Four hundred of these cranks a year turn the output of a small drive in a robot's shin into the pull and push of an ankle rod. The drive's face is the datum: it has a 14 mm spigot 1.5 mm high, six M4 screws on a 21 mm circle, and three 4 mm dowels on a 24 mm circle that stand out 3 mm. The rod's ball must sit 32 mm from the axis, its centre 19 mm above the face; it is 22 mm wide, with a 12 mm neck and an 8 mm bore. The crank swings 57° either way inside a 47 mm radius, which the rod's 28 mm eye must clear too. Peak torque is 75 N m, so near the end of the swing the rod carries up to 4.7 kN, reversing at every step.

The ball's neck decides the material. It stands in a fitted seat 12 mm wide and 1.5 mm deep, which takes the rod's force so that the M8 screw only clamps. The seat sees 4,700 / (12 × 1.5) = 261 MPa, reversing. That is well above the 160 MPa or so that 7075 aluminium endures in fatigue, so the crank is milled from 42CrMo4.

The lever tapers from a 36 mm hub to an 8 mm radius round the ball and is 9.5 mm thick. Under the ball 8 mm remain, all of it thread for the M8.

A 31 mm pocket sinks the six screw heads and leaves a 4 mm floor, which keeps them away from the rod. The dowels stand in that floor in three radial slots, 6 mm long and 4.02 mm wide, and carry torque. A round hole for one of them would hold that dowel along the radius too, and with 0.01 mm of play each way all three would bind once the radius of their circle is 0.01 + 0.01 / cos 30° = 0.02 mm out. The slots give each dowel (6 − 4) / 2 = 1 mm either way along the radius.

The part in build123d (millimetres):

```python
"""Ankle crank. Steel. The ball's neck stands in a fitted seat, which takes the rod's force; its screw only clamps.
The drive's output face, on which the crank sits, lies at z = 7."""

import math
from dataclasses import dataclass, replace
from build123d import *

X, Y, Z = Vector(1, 0, 0), Vector(0, 1, 0), Vector(0, 0, 1)
PITCH = {2.5: 0.45, 3: 0.5, 4: 0.7, 5: 0.8, 6: 1, 8: 1.25}  # ISO 261 coarse threads
CLEARANCE = {2.5: 2.7, 2.9: 3.4, 3: 3.4, 4: 4.5, 5: 5.5, 6: 6.6, 8: 9}  # ISO 273
COUNTERBORE = {2.9: 6.5, 3: 6.5, 4: 7.8, 5: 9.5, 6: 11}
CAP, BUTTON, SUNK, TAPPING = "ISO4762", "ISO7380", "ISO10642", "TAPPING"  # caps 12.9, the others 10.9; every metric thread is set with medium thread locker


@dataclass(frozen=True)
class Screws:
    """Like screws: where their heads bear, the way they point, and the thickness they pass before the thread."""
    kind: str
    d: float
    length: float
    grip: float
    way: Vector
    points: list

    @property
    def name(self):
        words = {CAP: "Cap screw M", BUTTON: "Button screw M", SUNK: "Countersunk screw M", TAPPING: "Tapping screw "}
        return f"{words[self.kind]}{self.d:g}x{self.length:g}"

    def moved(self, place):
        return replace(self, way=heading(place, self.way), points=[spot(place, p) for p in self.points])


@dataclass(frozen=True)
class Dowels:
    """Like dowels: where they leave the piece that holds them, the way they point, and how far they stand out."""
    length: float
    out: float
    way: Vector
    points: list

    @property
    def name(self):
        return f"Dowel {DOWEL_D}x{self.length:g}"

    moved = Screws.moved


def spot(place, point):
    return (place * Pos(Vector(point))).position


def heading(place, way):
    return spot(place, way) - place.position


def circle_of(count, across, z, first=0):
    return [Vector(across / 2, 0, z).rotate(Axis.Z, first + 360 * k / count) for k in range(count)]


DOWEL_D = 4
DOWEL_EASY = 4.02
DOWEL_SLOT = 6  # takes each dowel of a set
WALL = 2  # covers
PCB = 1.6
LIP = 2
WEB = 3
SHIELD = 5
COVER_HEIGHT = 10.5
NIP = 0.2  # the seats are so much shorter than the output bearing, so that the screws clamp both its rings
TUBE_BORE = 9.4
INPUT_CIRCLE = 19
INPUT_GRIP = 2.5
SPIGOT_HEIGHT = 1.5
ROTOR_MAGNET = (34, 41, 1.5, 5)
DOWEL_OUT = 3
COVER_SCREWS_FROM = 30
COVER_SEAT, COVER_SKIN = 4.9, 0.8  # the width of the flutes for the screws' heads, and the least wall behind them
PHASE_PIN_D = 1.6
SENSOR_PIN_D = 0.6


@dataclass(frozen=True)
class Drive:
    name: str
    d: float  # rim and cover
    plate: float  # thickness of the link that carries it
    pilot: float
    spigot: float
    seal: tuple  # bore, outside
    bearing: tuple  # crossed roller: bore, outside, width, rollers' circle
    gear: tuple  # ring gear: outside, width, boss of the shaft's rear bearing
    carrier: tuple  # its boss in the output bearing, its plate
    motor: tuple  # outside, stack, length over the windings, air gap, rotor bore, bare rim
    count: int  # screws in each circle
    fixed: tuple  # thread, circle, length
    moving: tuple  # thread, circle
    dowels: tuple  # through the output flange: count, circle
    torque: tuple  # motor, N m: rated, peak
    rpm: int
    ratio: int
    pins: int  # of each Micro-Fit socket
    mouth: float  # of the sockets, from the axis
    cover: tuple  # the step that the cover's screws lie in, their length
    rim: float  # of the housing, which takes those screws

    face = property(lambda s: s.plate + 1)
    gear_z = property(lambda s: -LIP - s.bearing[2])
    boss_z = property(lambda s: s.gear_z + s.carrier[0])
    web_z = property(lambda s: s.stack_z + 1.5)
    winding_z = property(lambda s: s.gear_z - s.gear[1] - 1)
    stack_z = property(lambda s: s.winding_z - (s.motor[2] - s.motor[1]) / 2)
    shield_z = property(lambda s: s.winding_z - s.motor[2] - 1)
    end_z = property(lambda s: s.shield_z + 1)
    board_z = property(lambda s: s.shield_z - SHIELD)
    race_z = property(lambda s: s.board_z + ROTOR_MAGNET[3] + 0.5)
    skirt_z = property(lambda s: s.stack_z - 0.6 * s.motor[1])
    rear_z = property(lambda s: s.board_z - COVER_HEIGHT)
    room = property(lambda s: s.d + 0.4)
    body = property(lambda s: s.motor[0] + 4)
    cup_bore = property(lambda s: min(s.motor[0], s.cover_circle - COVER_SEAT - 2 * COVER_SKIN))
    cup = property(lambda s: s.cup_bore + 2 * WALL)
    cover_circle = property(lambda s: s.d - 5)
    nose = property(lambda s: s.fixed[1] + s.fixed[0] + 4)
    collar = property(lambda s: s.nose + 4)
    neck = property(lambda s: s.nose - 1)
    flange_relief = property(lambda s: s.moving[1] - s.moving[0] - 4)
    board_d = property(lambda s: s.motor[0] - 2)
    socket_x = property(lambda s: 1.5 * s.pins + 3)
    notch = property(lambda s: 4 * s.socket_x + 2)
    output_dowels = property(lambda s: Dowels(24, DOWEL_OUT, Z, circle_of(*s.dowels, s.face, 270)))
    ring_dowel = property(lambda s: Dowels(16, 5 + NIP, -Z, circle_of(1, s.fixed[1], s.gear_z + NIP, 270)))
    first = property(lambda s: 270 + 180 / s.count)
    pin_r = property(lambda s: s.motor[3] / 2 + 4)
    motor_pins = property(lambda s: [(Vector(0, -s.pin_r, 0).rotate(Axis.Z, math.degrees(arc / s.pin_r)), d) for arc, d in
                                     ((-5, PHASE_PIN_D), (0, PHASE_PIN_D), (5, PHASE_PIN_D), (-9, SENSOR_PIN_D), (9, SENSOR_PIN_D))])
    fixed_screws = property(lambda s: Screws(CAP, s.fixed[0], s.fixed[2], s.plate - s.fixed[0] - s.gear_z, -Z, circle_of(s.count, s.fixed[1], s.plate - s.fixed[0], s.first)))
    cover_screws = property(lambda s: Screws(CAP, 2.5, s.cover[1], s.end_z - s.rear_z - s.cover[0], Z, circle_of(3, s.cover_circle, s.rear_z + s.cover[0], COVER_SCREWS_FROM)))
    board_screws = property(lambda s: Screws(CAP, 2.5, 6, PCB, Z, [Vector(s.board_d / 2 - 3.5, 0, s.board_z - PCB).rotate(Axis.Z, a) for a in (20, 160)]))
    hub_screws = property(lambda s: Screws(CAP, 3, 8, WEB, Z, circle_of(4, INPUT_CIRCLE, s.web_z - INPUT_GRIP - WEB, 45)))  # at 3.5 kN each the faces hold 16 N m
    ring_screws = property(lambda s: Screws(SUNK, 3, 20, -s.gear_z, -Z, circle_of(s.count // 2, s.fixed[1], 0, s.first + 180 / s.count)))
    flange_screws = property(lambda s: Screws(SUNK, 3, 20, s.face - s.boss_z, -Z, circle_of(s.count // 2, s.dowels[1], s.face, s.first + 180 / s.count)))
    radial_screws = property(lambda s: [Screws(SUNK, 3, 8, (s.collar - s.neck) / 2, -way, [way * s.collar / 2 + Z * (s.gear_z - LIP) / 2]) for way in circle_of(s.count, 2, 0, s.first + 90 / s.count)])

    def moving_screws(self, under_head):
        grip = self.face + under_head - self.boss_z
        length = 5 * math.ceil((grip + 1.1 * self.moving[0]) / 5)
        return Screws(CAP, self.moving[0], length, grip, -Z, circle_of(self.count, self.moving[1], self.face + under_head, self.first))


SMALL = Drive("Small", d=80, plate=6, pilot=48, spigot=14, seal=(37, 44), bearing=(30, 55, 10, 42.1), gear=(68, 11, 36), carrier=(5, 2.5), motor=(70, 10, 20, 51, 40, 2),
              count=6, fixed=(4, 62, 20), moving=(4, 21), dowels=(3, 24), torque=(0.75, 2.1), rpm=4500, ratio=41, pins=6, mouth=23, cover=(9.5, 12), rim=5.5)
CRANK = 32
CRANK_THICK = 8
CRANK_HUB = 36
CRANK_FLOOR, CRANK_POCKET, BALL_SEAT = 4, 31, 1.5  # under and round the screws' heads; depth of the seat for the ball's neck
BALL_WIDTH = 22
BALL_NECK = 12
FOOTED = (Align.CENTER, Align.CENTER, Align.MIN)
CUT = Mode.SUBTRACT


def at_z(z):
    return Plane.XY.offset(z)


def symmetric(corners):
    return [*corners, *((-c[0], *c[1:]) for c in reversed(corners))]


def rods(points, way, d, length, mode=Mode.ADD):
    with Locations(*[Plane(p, z_dir=way) for p in points]):
        Cylinder(d / 2, length, align=FOOTED, mode=mode)


def holes(points, way, d, depth):
    rods(points, way, d, depth, CUT)


def clearance_holes(screws, sunk=0):
    """Holes that screws pass, with counterbores that reach so far back from the heads' seats."""
    holes([p - screws.way * 0.5 for p in screws.points], screws.way, CLEARANCE[screws.d], screws.grip + 1)
    if sunk:
        holes(screws.points, -screws.way, COUNTERBORE[screws.d], sunk)
    if screws.kind == SUNK:
        with Locations(*[Plane(p, z_dir=screws.way) for p in screws.points]):
            Cone(1.12 * screws.d, 0, 1.12 * screws.d, align=FOOTED, mode=CUT)


def tapped_holes(screws, through=0):
    """Threads for screws: through a wall of that thickness, or blind with the tap drill running on."""
    mouths, pitch = [p + screws.way * screws.grip for p in screws.points], PITCH[screws.d]
    depth = through or math.ceil(screws.length - screws.grip + 1.5 * pitch)
    holes(mouths, screws.way, screws.d, depth)
    if not through:
        holes(mouths, screws.way, round(screws.d - pitch + 0.001, 2 if screws.d < 3 else 1), depth + 2 * pitch)


def dowel_slot(dowels):
    """Round each dowel, pointing at the middle of them all."""
    middle = sum(dowels.points, Vector()) / len(dowels.points)
    with BuildSketch(*[Plane(p, p - middle, dowels.way) for p in dowels.points]) as slot:
        SlotOverall(DOWEL_SLOT, DOWEL_EASY)
    return slot.sketch


def radial_slots(dowels, through=0):
    """For each dowel a slot that gives way along the radius. A round hole for one of three would make them bind."""
    extrude(dowel_slot(dowels), through or dowels.out + 0.5, dowels.way, mode=CUT)


def output_seat(drive, place, thickness, under_head, bore=TUBE_BORE):
    """Spigot recess, cable bore, dowel slots and screws in the link on a drive's output."""
    face, out = spot(place, Z * drive.face), heading(place, Z)
    holes([face], out, drive.spigot, SPIGOT_HEIGHT + 0.5)
    holes([face], out, bore, thickness)
    radial_slots(drive.output_dowels.moved(place))
    clearance_holes(replace(drive.moving_screws(under_head), grip=under_head).moved(place), thickness - under_head)


CRANK_SCREW = Screws(CAP, 8, 30, BALL_WIDTH, -Z, [Vector(0, CRANK, SMALL.face + CRANK_THICK + BALL_WIDTH)])

with BuildPart() as crank:
    with BuildSketch(at_z(SMALL.face)):
        Circle(CRANK_HUB / 2)
        with Locations((0, CRANK)):
            Circle(8)
        lean = math.degrees(math.asin((CRANK_HUB / 2 - 8) / CRANK))
        flank = [X.rotate(Axis.Z, lean) * CRANK_HUB / 2, X.rotate(Axis.Z, lean) * 8 + Y * CRANK]
        Polygon(*symmetric([(p.X, p.Y) for p in flank]), align=None)
    extrude(amount=CRANK_THICK + BALL_SEAT)
    holes([Z * (SMALL.face + CRANK_FLOOR)], Z, CRANK_POCKET, CRANK_THICK)
    holes([Vector(0, CRANK, SMALL.face + CRANK_THICK)], Z, BALL_NECK, BALL_SEAT)
    output_seat(SMALL, Location(), CRANK_FLOOR, CRANK_FLOOR)
    radial_slots(SMALL.output_dowels, CRANK_FLOOR)
    tapped_holes(CRANK_SCREW, CRANK_THICK)

result = crank.part
```
